- Layer of the toothed cores on a stepper motor's rotor: six cores, each 13.5 mm long.
- 1.8 degrees a step with two phases, and 9 N m over all six cores.
- Stator round it: 52.16 mm bore, teeth with grooves 1.9 mm wide; at least 0.08 mm of air all round.
- Shaft: 21.96 mm seat with a keyway 3 mm wide, its floor 9.5 mm from the axis. Cores are bonded on.
- A magnet ring, 48 mm outside and 22.1 inside, lies between each pair of cores. The teeth of the two cores must stand half a tooth pitch apart, on the same keyway.
- Cores are handled as solid pieces before bonding.
- Flux in the teeth changes as the rotor turns, up to 1,000 rpm.
- 780,000 a year, 26 to a core, so a second outline would mean a second tool.
- One end sheet closes each core: the same outline from the same die, but pierced where this sheet has its pegs.

Two phases make four steps a tooth, so 1.8 degrees needs 360 / (4 × 1.8) = 50 teeth. The grooves are 1.9 mm wide and 1.2 deep, which leaves teeth of about 0.4 of their pitch and keeps the detent torque low. At 52 mm across, the air gap is 0.08 mm; the teeth are ground to that on the shaft. Stamped at 52 mm the sheet would leave nothing to grind, and the 0.04 mm of play on the seat can put a core 0.02 mm off centre. So the die cuts it 52.1 mm across, which leaves 0.05 mm a side; the grooves start 1.25 mm deep and end at 1.2.

The half-pitch offset comes from the key tab. It lies a quarter of a pitch off the middle of a groove, so a core turned over about its tab stands half a pitch further round, and one shape serves both sides of a magnet. The tab is 2.98 mm wide and stops 0.1 mm short of the keyway's floor.

The tab only sets the angle. The bond carries the torque: 9,000 / (11 × π × 22 × 81) = 0.15 MPa.

The sheets are stamped from 0.5 mm M400-50A. Three pegs on an 18 mm radius, 0.02 mm tight, lock them into cores. The last pegs of the 26 sheets end in the holes of the end sheet; without it they would stand 0.3 mm out of the core and hold off what lies against it.

The part in CadQuery (millimetres):

```python
"""Rotor sheet."""

import cadquery as cq

SHEET_T = 0.5
LOCK_D, LOCK_H, LOCK_TIGHT = 2, 0.3, 0.02  # half-sheared pegs
ROTOR_LOCKS = cq.Workplane("XY").polarArray(18, 60, 360, 3)
TOOTH_GAP, TOOTH_DEPTH = 1.9, 1.2  # on the stator too; teeth 0.4 of their pitch wide keep the detent torque low
ROTOR_D = 52  # ground to -0.01
GRIND_STOCK = 0.05  # a side, on the sheet as stamped
ROTOR_TEETH = 50
KEY_PLAY = 0.02
DISC_PLAY = 0.1
CORE_BORE = 22
KEYWAY_W, KEYWAY_FLOOR = 3, 9.5


def rotor_gaps():
    """A quarter of a pitch off the key tab: a sheet that is turned over stands half a pitch further."""
    return (
        cq.Workplane("XY")
        .polarArray(ROTOR_D / 2 + TOOTH_DEPTH, 360 * 0.25 / ROTOR_TEETH, 360, ROTOR_TEETH)
        .slot2D(4 * TOOTH_DEPTH, TOOTH_GAP)
        .extrude(SHEET_T)
    )


key_tab = (
    cq.Workplane("XY")
    .box(KEYWAY_W, KEYWAY_W - KEY_PLAY, SHEET_T, centered=(False, True, False))
    .edges("|Z")
    .fillet(0.3)
    .translate((KEYWAY_FLOOR + DISC_PLAY, 0, 0))
)

lock_holes = ROTOR_LOCKS.circle(LOCK_D / 2).extrude(LOCK_H)
lock_pegs = ROTOR_LOCKS.circle((LOCK_D + LOCK_TIGHT) / 2).extrude(LOCK_H).translate((0, 0, SHEET_T))

result = (
    cq.Workplane("XY")
    .circle(ROTOR_D / 2 + GRIND_STOCK)
    .circle(CORE_BORE / 2)
    .extrude(SHEET_T)
    .union(key_tab)
    .cut(rotor_gaps())
    .cut(lock_holes)
    .union(lock_pegs)
)
```
